Each arm of a spraying drone is a tube 52 mm across, gripped at two places 30 mm apart between a lower clamp half and this upper one. Taking the arm's axis as datum, the lower half ends 0.3 mm below it and has M4 threads 31 mm to each side. A flat plate lies 28.5 mm above the axis and is held down by M4 screws 22 mm to each side; 6 mm holes in it let a key through to the clamp's screws. The rotor lifts 150 N at 681 mm beyond the outer clamp, so that one holds the arm down with about 3.6 kN. Spray drift reaches the part. We need 2,400 a year.

The outline is the same through the whole thickness, so the cap is cut by laser from 8 mm 6061-T6 plate. The holes go in edgewise in a jig, and the part is anodised.

The arc has the arm's own 26 mm radius but stops 0.3 mm above the axis. That leaves 0.6 mm between the halves, so the screws squeeze the arm before the faces meet. At 3.6 kN the arc bears with 3,600 / (52 × 8) = 9 MPa. Over the arm only 2.5 mm of metal remains. Half of the 3.6 kN pulls along it with 1,800 / (2.5 × 8) = 90 MPa, and the plate above stiffens it.

The middle block is 54 mm wide and ends 0.5 mm short of the 7 mm screw heads. These sit on ears 14 mm high, within a key's reach from above. The plate's threads are 8.5 mm deep, and their drilled ends leave about 1.2 mm of metal to the arc.

The part in build123d (millimetres):

```python
"""Root cap."""

from build123d import *

CLEAR = {3: 3.4, 4: 4.5, 5: 5.5}  # clearance holes by thread
CLAMP_T = 8
CLAMP_W = 72
CLAMP_H = 28.5
CLAMP_GAP = 0.6
CLAMP_BOLT_Y = 31
ROOT_CAP_W = 54
ROOT_EAR_H = 14
PLATE_SCREW_Y = 22
PLATE_TAP = 8.5
ROOT_D = 52
Y = Vector(0, 1, 0)


def stand(point, way):
    """A place at the point, with its z along the way."""
    return Location(Plane(origin=point, z_dir=way))


def outline(*points):
    """A flat figure through the points, whichever way round they run."""
    area = sum(a[0] * b[1] - b[0] * a[1] for a, b in zip(points, points[1:] + points[:1]))
    with BuildSketch() as figure:
        Polygon(*(points if area > 0 else points[::-1]), align=None)
    return figure.sketch


def half_section(*points):
    """Radius and height of a round piece, ready to be revolved about z."""
    return Plane.XZ * outline(*points)


def drill_depth(d, depth, core):
    """How far the drill goes for a blind thread of that depth."""
    return depth + 2 * (d - core) + 0.5


def drilled(d, depth, core=None):
    """A blind hole down from z = 0 that ends in the drill's point; a tapped one runs on at its core size."""
    r, end = (core or d) / 2, drill_depth(d, depth, core) if core else depth
    steps = [(d / 2, -depth), (r, -depth)] if core else []
    with BuildPart() as hole:
        revolve(half_section((0, 0), (d / 2, 0), *steps, (r, -end), (0, -end - 0.6 * r)), Axis.Z)
    return hole.part


def clamp_half(ear):
    """Lying flat with the arm's axis along z, and tapped for the plate that its back lies against."""
    with BuildPart() as half:
        with BuildSketch():
            with Locations((0, CLAMP_GAP / 2)):
                Rectangle(CLAMP_W, ear - CLAMP_GAP / 2, align=(Align.CENTER, Align.MIN))
                Rectangle(ROOT_CAP_W, CLAMP_H - CLAMP_GAP / 2, align=(Align.CENTER, Align.MIN))
            Circle(ROOT_D / 2, mode=Mode.SUBTRACT)
        extrude(amount=CLAMP_T / 2, both=True)
        with Locations(*[stand((s * PLATE_SCREW_Y, CLAMP_H, 0), Y) for s in (1, -1)]):
            add(drilled(4, PLATE_TAP, 3.3), mode=Mode.SUBTRACT)
    return half.part


with BuildPart() as cap:
    add(clamp_half(ROOT_EAR_H))
    with Locations(*[stand((s * CLAMP_BOLT_Y, ROOT_EAR_H, 0), Y) for s in (1, -1)]):
        Hole(CLEAR[4] / 2)

result = cap.part
```
